Please design the longer of two heating lengths wired in series at 120 V, bonded between two rubber sheets at a radius of 101.25 mm. The other length is 35 ohms; together they must give 130 to 180 W.

Take s round the mat from its hook end (the mat is 611 mm long) and y from the near rim (203 mm wide). Yours starts in a crimp at s = 260, y = 109.5 mm, heading for the far rim, and ends in another at s = 19, y = 24 mm. The other length fills s = 35 to 260 mm, up to y = 187 mm, and must not be crossed.

Rivets with 10 mm washers sit at s = 7 and s = 602 mm, at y = 10, 71, 132 and 193 mm. Keep live metal 6 mm from washers and mat edges. The mat is opened and wrapped repeatedly. Heat should be even over the free area. Quantity: 2,000 a year.

Wrapping bends the mat round its girth, so I run the passes along the axis, where they hardly bend. The wire is 0.4 mm nichrome at 8.7 ohm/m. The path is 6.7 m long, or 59 ohms; with the other 35 ohms the circuit draws 120² / 94 = 153 W.

From the first crimp the wire snakes to s = 588 mm with passes 10.2 mm apart, joined by half-round turns of 5.1 mm radius. The turns stop at y = 8 and 187 mm. That leaves a lane at y = 195 mm for one return round the far rim, 8 mm from the turns and from the edge, so nothing crosses. The return bends into its end passes on 3 mm radii and comes down to the second crimp. It passes the nearest washers with 6.6 mm to spare.

Even pitch and round turns let it be wound in one run round pins on a flat board: 9.8 mm pins for the turns and 5.6 mm for the return's two corners. A CNC wire former won't do, as the bend into the return would swing the whole limp snake back against its feed head.

The model, in CadQuery:

```python
"""Element."""

from math import asin, cos, degrees, radians, sin, sqrt
import cadquery as cq

BORE_R = 100.5
WIDTH = 203
GAP = 25
SHEET = 0.75
BOND_R = BORE_R + SHEET
OUTER_R = BOND_R + SHEET
ELEMENT_D, PASSES = 0.4, 55
COLD_RIM, COLD_END, RETURN_R = 8, 23, 3
TAB_L = 5
LEAD_D = 1.7
LEAD_INSET = 27
CAP_T = 1.5
TAB_PITCH = 16
TAB_Y = 19
ELEMENT_Y = TAB_Y + TAB_L
LEAD_R = BORE_R + (LEAD_D - CAP_T) / 2
GUARD_PASS = 21
BREAK_L = 6
EDGE_A = degrees(asin(GAP / 2 / OUTER_R))
CAP_A = -EDGE_A - degrees(LEAD_INSET / OUTER_R)
TAB_AS = [CAP_A + side * degrees(asin(TAB_PITCH / 2 / LEAD_R)) for side in (-1, 1)]
LAST_A = EDGE_A + degrees(COLD_END / BOND_R) - 360
PASS_A = (LAST_A - TAB_AS[0]) / (PASSES - 1)


def spot(angle, y, radius=BOND_R):
    """A place round the mat's axis, which is Y, with y = 0 at the near rim.

    Angles run from the middle of the gap between the mat's ends. The hook end (s = 0) is at -EDGE_A, and s grows as the angle falls.
    """
    return cq.Vector(radius * sin(radians(angle)), y, radius * cos(radians(angle)))


def element_path():
    """Passes along the axis, which wrapping doesn't bend, and a return along the far rim: the long length, from the break."""
    first, home = TAB_AS
    turn_r = BOND_R * sin(radians(-PASS_A / 2))
    far, cut = WIDTH - COLD_RIM, BREAK_L / 2 + TAB_L
    corner, hoop_r = degrees(asin(RETURN_R / BOND_R)), sqrt(BOND_R**2 - RETURN_R**2)
    edges = []
    end = None
    for k in range(GUARD_PASS + 1, PASSES):
        a, back = first + k * PASS_A, k % 2
        if end is None:
            start = spot(a, WIDTH / 2 + cut)
        else:
            start = spot(a, end.y)
            edges.append(cq.Edge.makeTangentArc(end, cq.Vector(0, 1 if back else -1, 0), start))
        if back:
            end = spot(a, COLD_RIM + turn_r)
        else:
            end = spot(a, far - (RETURN_R if k == PASSES - 1 else COLD_RIM + turn_r))
        edges.append(cq.Edge.makeLine(start, end))

    hoop_start = spot(LAST_A + corner, far, hoop_r)
    hoop_end = spot(home - corner, far, hoop_r)
    hoop = cq.Edge.makeThreePointArc(hoop_start, spot(180, far, hoop_r), hoop_end)
    edges.append(cq.Edge.makeTangentArc(end, cq.Vector(0, 1, 0), hoop_start))
    edges.append(hoop)
    end = spot(home, far - RETURN_R)
    edges.append(cq.Edge.makeTangentArc(hoop_end, hoop.tangentAt(1), end))
    edges.append(cq.Edge.makeLine(end, spot(home, ELEMENT_Y)))
    return cq.Wire.assembleEdges(edges)


path = element_path()
d = ELEMENT_D
start = spot(TAB_AS[0] + (GUARD_PASS + 1) * PASS_A, WIDTH / 2 + BREAK_L / 2 + TAB_L)

result = (
    cq.Workplane("ZX", origin=start.toTuple())
    .circle(d / 2)
    .sweep(path, transition="transformed")
)
```
